Two posts in each robot, 400 a year, pull a floor and a lid of brittle 3.2 mm plastic sheet onto walls 25.4 mm high, and are undone whenever the battery is changed. Measured from the floor's upper face, a post stands upright on the centreline between the walls, with an M3 x 10 screw entering each end through a 3.4 mm hole in the sheet at a torque of 0.1 N m. A battery lies 4.1 mm from the post's axis, and the sheets must end up tight on the walls, not on the post.

To seat the sheets on the walls, the post has to be slightly shorter than they are. It is 25.2 mm long, so the screws spring floor and lid by 0.2 mm in all before they stop on the post. That clamps the walls without bending the plastic far.

It is turned from 6.35 mm aluminium bar, whose radius of 3.2 mm leaves about 1 mm to the battery. Metal threads stand repeated opening better than threads cut in plastic.

Each screw reaches 10 - 3.2 = 6.8 mm into the post. The M3 threads are 8 mm deep in 10 mm drillings, so the screw never bottoms, and nearly 4 mm of solid metal remains in the middle. At 0.1 N m a screw pulls with about 0.1 / (0.2 x 0.003) = 167 N, only 7 MPa in the post. Both ends have 0.3 mm chamfers outside and at the thread.

CAD program (CadQuery, mm):

```python
"""Standoff."""

from math import radians, tan
import cadquery as cq

INCH = 25.4
WALL_HEIGHT = INCH
STANDOFF_D = INCH / 4
DRAW_DOWN = 0.2  # the screws spring base and top this far onto the side plates before they seat, at 0.1 N m
STANDOFF_LENGTH = WALL_HEIGHT - DRAW_DOWN
STANDOFF_CHAMFER = 0.3
THREAD_DEPTH, TAP_DRILL, TAP_DRILL_DEPTH, DRILL_POINT = 8, 2.5, 10, 118
M3 = 3

post = (
    cq.Workplane("XY")
    .circle(STANDOFF_D / 2)
    .extrude(STANDOFF_LENGTH)
    .edges("%CIRCLE")
    .chamfer(STANDOFF_CHAMFER)
)

point = TAP_DRILL / 2 / tan(radians(DRILL_POINT / 2))
tapped = (
    cq.Workplane("XZ")
    .polyline([
        (0, 0),
        (M3 / 2 + STANDOFF_CHAMFER, 0),
        (M3 / 2, STANDOFF_CHAMFER),
        (M3 / 2, THREAD_DEPTH),
        (TAP_DRILL / 2, THREAD_DEPTH),
        (TAP_DRILL / 2, TAP_DRILL_DEPTH),
        (0, TAP_DRILL_DEPTH + point),
    ])
    .close()
    .revolve(360, (0, 0, 0), (0, 1, 0))
)

result = post.cut(tapped).cut(tapped.mirror("XY", (0, 0, STANDOFF_LENGTH / 2)))
```
